- Closes the top of a hollow arm that holds a motor-driven slide, on a robot working outdoors.
- Datum: the outer face of the arm's back plate, on the arm's centreline, at the plate's top edge.
- The arm is 180 mm wide over its side plates and 384 mm long. The side plates end 2 mm below the datum height. Each holds two M4 nuts for the cover, 60 and 320 mm along and 12.1 mm below the datum.
- A post of 20 mm diameter sticks out of the top. It travels 75 mm either way from a point 265 mm along the arm and 6 mm rearward of the centreline.
- Its opening must leave 25 mm for a finger at both ends of travel. Rubber lips, fitted later, seal it.
- The post carries a satellite antenna of 160 mm diameter, screwed on above the cover.
- A radio aerial with an M8 stud stands 20 mm along the arm, 43 mm forward.
- It comes off for service.
- 120 a year.

Rain must run off the arm, and the slide must be reachable, so the cover is a shallow lid whose edges lap the side plates from outside. It is laser-cut from 1.9 mm 5052, with one lip bent down on each long side, then powder coated.

The lips are 22 mm deep and leave 0.3 mm to each side plate for the coating. Two 4.5 mm holes in each, 60 and 320 mm along, take M4 screws from the side, so no screw hole faces the rain.

The post's slot is 150 mm of travel plus 20 mm of post plus 25 mm at each end, 220 mm in all. It is 26 mm wide, 3 mm more than the post on each side. At the arm's tip this leaves a bridge of only 9 mm, the cover's weakest place until it is screwed down. The antenna is wider than the slot, so it is unscrewed from the post before the cover lifts off.

The aerial has an 8.2 mm hole. The outline gets a 0.3 mm chamfer by hand. The slot's edges get the same 0.3 mm on both faces before the cover is coated, as the laser leaves them sharp and fingers can reach them.

The model, in OpenSCAD:

```openscad
// Arm cover. x is forward, z is up, and the arm runs toward -y. The origin lies 483.1 mm below the brief's datum.

$fn = 96;

THIN = 1.9;
BEND_R = 2;
EDGE_BREAK = 0.3;  // on the open edges of pieces too large for the tumbler: filed and brushed by hand before bending, welding and coating
COAT_PLAY = 0.3;
CLEAR = 4.5;  // M4 screw clearance holes
FINGER_GAP = 25;  // ISO 13854: what a driven part leaves to a fixed one
ARM_HALF = 90;
ARM_L = 380;
ARM_TOP = 485;
COVER_LIP = 22;
COVER_SCREWS_Y = [-60, -320];
COVER_SCREWS_Z = 471;
WHIP_AT = [43, -20];
WHIP_D = 8.2;
END_PANEL_T = 4;
SLIDE_Y = -265;
SLIDE_TRAVEL = 75;
SLOT_PLAY = 3;
NOZZLE_X = -6;
POST_D = 20;
CORNER = 3;

setback = BEND_R + THIN;  // from the outside corner of a bend to where its radius begins
outer = ARM_HALF + COAT_PLAY + THIN;
half = outer - setback;
end = ARM_L + END_PANEL_T;
bend_z = ARM_TOP - setback;
eps = 0.01;

// The sheet's section along the arm, at the bend's radius, with its end edges broken.
module sheet_section() {
    e = EDGE_BREAK;
    translate([BEND_R, 0])
        polygon([
            [e, 0], [THIN - e, 0], [THIN, e], [THIN, end - e],
            [THIN - e, end], [e, end], [0, end - e], [0, e]
        ]);
}

module top() {
    translate([-half - eps, 0, bend_z])
        rotate([180, -90, 0])
            linear_extrude(2 * (half + eps))
                sheet_section();
}

module bend() {
    translate([half, 0, bend_z])
        rotate([90, 0, 0])
            rotate_extrude(angle = 90)
                sheet_section();
}

// The lip's outline seen from the side: y across, z up.
module lip_outline(inset) {
    hull() {
        for (y = [-end + CORNER, -CORNER])
            translate([y, ARM_TOP - COVER_LIP + CORNER])
                circle(CORNER - inset);
        translate([-end + inset, bend_z])
            square([end - 2 * inset, eps]);
    }
}

module lip() {
    translate([outer - THIN, 0, 0])
        rotate([90, 0, 90])
            hull() {
                linear_extrude(THIN)
                    lip_outline(EDGE_BREAK);
                translate([0, 0, EDGE_BREAK])
                    linear_extrude(THIN - 2 * EDGE_BREAK)
                        lip_outline(0);
            }
}

module slot(h, r1, r2) {
    reach = SLIDE_TRAVEL + FINGER_GAP - SLOT_PLAY;
    hull()
        for (y = [-reach, reach])
            translate([0, y, 0])
                cylinder(h = h, r1 = r1, r2 = r2);
}

// The way of a round bar that travels with the carriage; at each end it leaves a finger's room.
module slide_slot(d) {
    r = d / 2 + SLOT_PLAY;
    wide = r + EDGE_BREAK + eps;
    translate([0, 0, -THIN - eps])
        slot(THIN + 2 * eps, r, r);
    // the slot's edges too, as fingers can reach them
    translate([0, 0, -THIN - eps])
        slot(EDGE_BREAK + eps, wide, r);
    translate([0, 0, -EDGE_BREAK])
        slot(EDGE_BREAK + eps, r, wide);
}

module arm_cover() {
    difference() {
        union() {
            top();
            for (side = [0, 1])
                mirror([side, 0, 0]) {
                    bend();
                    lip();
                }
        }
        for (y = COVER_SCREWS_Y)
            translate([0, y, COVER_SCREWS_Z])
                rotate([0, 90, 0])
                    cylinder(h = 2 * (outer + 1), d = CLEAR, center = true);
        translate([WHIP_AT[0], WHIP_AT[1], ARM_TOP - THIN - 1])
            cylinder(h = THIN + 2, d = WHIP_D);
        translate([NOZZLE_X, SLIDE_Y, ARM_TOP])
            slide_slot(POST_D);
    }
}

arm_cover();
```
